An island of eight air valves, 1.4 kg in all, needs a mounting plate on top of a machine's base tube. Take the tube's front M5 threaded insert as datum; the second insert is 140 mm behind it. The tube's flat top reaches from 7 mm left to 65 mm right. The mitred weld to the frame's cross tube runs over it, from 69 mm right and 100 mm behind the datum to 11 mm left and 180 mm behind; the cross tube's top carries on level beyond. The island is held by two M4 x 30 screws, 41 mm to the right, at 6 and 170 mm behind the datum, which pass through 21 mm of its body. Its base is 44 x 176 mm, and the valves overhang from 9 to 67 mm right of the datum. Oil mist and condensate drip on it. Quantity: 30 a year.

The load is small, but the plate must hold the island's threads and stand oil and water. Phenolic laminate does both without paint. I use 10 mm, which takes the full 9 mm that the M4 x 30 screws reach below the island. A 3 mm steel plate would give them only four turns and need a coating.

The plate is 92 x 194 mm, so the whole 176 mm base of the island rests on it. Two 5.5 mm holes to the left of the island line up with the tube's inserts. A button head there ends about 4 mm short of the valves, so the plate can be unscrewed with the island in place.

Both fixings are on one side. That is enough, because the island's weight lies over the tube and presses the plate flat. The mitred weld passes under the plate, so it must be ground flush there, or the plate will rock on it. All four holes go straight through, so one clamping on the mill makes the piece.

The model, in CadQuery:

```python
"""Valve plate. Its origin is the middle of its underside; the datum, the front insert, is at (-25, -83, 0).

The constants give places in the machine, where the datum is at (326, 170, 160).
"""

import cadquery as cq

CLEARANCE = {3: 3.4, 4: 4.5, 5: 5.5, 6: 6.6, 8: 9}

VALVE_PLATE, VALVE_PLATE_AT = (92, 194, 10), (351, 253)
VALVE_PLATE_SCREWS = [(326, y) for y in (170, 310)]  # M5
MANIFOLD_AT = (367, 258)
MANIFOLD_SCREWS = [(MANIFOLD_AT[0], MANIFOLD_AT[1] + y) for y in (-82, 82)]  # M4


def on_plate(places):
    """Places in the machine, as seen from the plate's origin."""
    return [(x - VALVE_PLATE_AT[0], y - VALVE_PLATE_AT[1]) for x, y in places]


plate = (
    cq.Workplane("XY")
    .box(*VALVE_PLATE, centered=(True, True, False))
    .faces(">Z")
    .workplane(origin=(0, 0, 0))
    # Clearance holes for the plate's own screws
    .pushPoints(on_plate(VALVE_PLATE_SCREWS))
    .hole(CLEARANCE[5])
    .faces(">Z")
    .workplane(origin=(0, 0, 0))
    # Tapped through for the manifold's screws
    .pushPoints(on_plate(MANIFOLD_SCREWS))
    .hole(4)
)

result = plate
```
